Vibration must not turn the depth screw of a pipe saw once it is set, nor lift it. Design the block that sits over the screw's collar and does both jobs; 100 a year, outdoors.

Datum: the screw's axis on a steel plate's upper face. Collar and washers make a stack 30 mm across and 8.0 mm high, which must turn freely. Above it the screw is a 20 mm shank, with a wrench square from 22 mm up that has to stay free. Upward thrust reaches 6 kN.

The plate has two M6 threads, 8 mm deep, at X ±24. A bought M8 x 50 knurled thumb screw with a head 20 mm across, worked by hand from the +Y side, should press on the shank.

Neighbours on the plate: screw washers reach in to X -36, and two round bosses at X 22, 36 mm across and 8 mm high, come within 21 mm of the X axis on both sides.

The room fixes the footprint: 64 x 38 mm leaves 4 mm to the washers and 2 mm to the bosses. A height of 21 mm ends 1 mm under the wrench square.

From below, a recess 31 mm wide and 8.2 mm deep takes the stack with 0.2 mm of play. The roof over it is 12.8 mm thick. It bears the thrust easily: sheared round the 30 mm washer, 6 kN gives 5 MPa. Bending counts for more: between the M6 screws, 48 mm apart, it is 72 N m at most, which gives about 110 MPa where the holes for shank and thumb screw weaken the block, a third of C45's yield. The thickness is for the thumb screw, whose M8 thread lies 14.5 mm up, with 2.3 mm under it and 2.5 mm over it. It has 9 mm of thread before it meets the shank. Outside the block it passes 2.5 mm over the bosses, and its head stays 4.5 mm above the plate.

The M6 heads are sunk 9 mm, clear of the operator's wrench. M6 x 20 screws then use all 8 mm of thread in the plate, at 3 kN each.

C45 holds the thumb screw's thread through frequent use. The block is milled from bar and blackened.

The model, in CadQuery:

```python
"""Depth lock. It lies over the screw's shoulder and takes its upward thrust; the thumb screw in its side locks the setting."""

import cadquery as cq

CLEAR = {5: 5.5, 6: 6.6, 8: 9, 10: 11, 20: 22}  # ISO 273 clearance holes
COUNTERBORE = {6: 11, 8: 15, 10: 18}
CORNER_R = 6
JOURNAL_HOLE = 20.2
LOCK_SIZE = (64, 38, 21)
LOCK_RECESS = (31, 8.2)
LOCK_SCREW_X = 24
THUMB_Z = 14.5
THUMB_D = 8

LOCK_HOLES = [(i * LOCK_SCREW_X, 0) for i in (-1, 1)]
LOCK_SCREW_SINK = 9

recess = cq.Workplane("XY").circle(LOCK_RECESS[0] / 2).extrude(LOCK_RECESS[1])
thumb_hole = (
    cq.Workplane("XZ", origin=(0, LOCK_SIZE[1] / 2, THUMB_Z))
    .circle(THUMB_D / 2)
    .extrude(LOCK_SIZE[1] / 2)
)

result = (
    cq.Workplane("XY")
    .box(*LOCK_SIZE, centered=(True, True, False))
    .edges("|Z")
    .fillet(CORNER_R)
    .faces(">Z")
    .workplane(origin=(0, 0, 0))
    .hole(JOURNAL_HOLE)
    .pushPoints(LOCK_HOLES)
    .cboreHole(CLEAR[6], COUNTERBORE[6], LOCK_SCREW_SINK)
    .cut(recess)
    .cut(thumb_hole)
)
```
